Job: fill the space between two battery modules and the sheet-metal cover above them, stop that cover from rattling, and keep spray out of the pack.

The origin is midway between the modules' two fields of cooling fins. The module tops form one level area, x ±79 mm, y from -243 to +173. The cover lies 7 mm above it. Each fin field is 49.5 × 250 mm, centred at x ±40, and reaches up into a cover window of 56 × 264 mm with 6 mm corner radii. Air must reach the fins; water that enters a window must not get past it.

The cover is thin sheet and is screwed on only along its two long sides, so it can't press hard. The gap varies by some tenths of a millimetre. The part stays with the modules when the cover comes off. We need 200 a year.

A thin cover can press only lightly, yet the joint round each window has to stay closed while the gap varies. Soft foam does both. It must be closed-cell: squeezed this little, open-cell foam would soak up the water and let it through. I take it 10 mm thick, so the cover squeezes it by 3 mm, and a few tenths either way hardly change the pressure.

One piece covers both modules, 158 × 390 mm, so no seam runs between the windows. It spans y -230 to +160 and stays 13 mm inside the modules' ends. Its two openings match the cover's windows at 56 × 264 mm, which leaves the fins free, with about 3 mm at their sides and 7 mm at their ends.

The narrowest seal is the 11 mm strip along each outer side; between the windows there are 24 mm. The outer corners have a 10 mm radius.

A steel-rule die cuts outline and openings in one stroke and is cheap enough for 200 a year. The pad is glued to the modules.

CAD program (CadQuery, mm):

```python
"""Cell pad. The origin is the middle of its underside, 35 mm toward -y from the point midway between the fin fields.
MODULE_Y, CELL_PAD_Y and COOLER_Y count from the pack's middle, 15 mm toward +y from that point."""

import cadquery as cq

SIDES = ((1, "right"), (-1, "left"))

MODULE = (78, 440, 116)
MODULE_X = 40
MODULE_Y = -38
CELL_PAD_Y = MODULE_Y - 12
COOLER_Y = -15
COOLER_WINDOW = (56, 264, 6)

CELL_PAD_T = 10  # squeezed to 7 by the cover

width, height, radius = COOLER_WINDOW
windows = (
    cq.Workplane("XY")
    .pushPoints([(s * MODULE_X, COOLER_Y - CELL_PAD_Y) for s, _ in SIDES])
    .box(width, height, CELL_PAD_T, centered=(True, True, False))
    .edges("|Z")
    .fillet(radius)
)

result = (
    cq.Workplane("XY")
    .box(2 * MODULE_X + MODULE[0], MODULE[1] - 50, CELL_PAD_T, centered=(True, True, False))
    .edges("|Z")
    .fillet(10)
    .cut(windows)
)
```
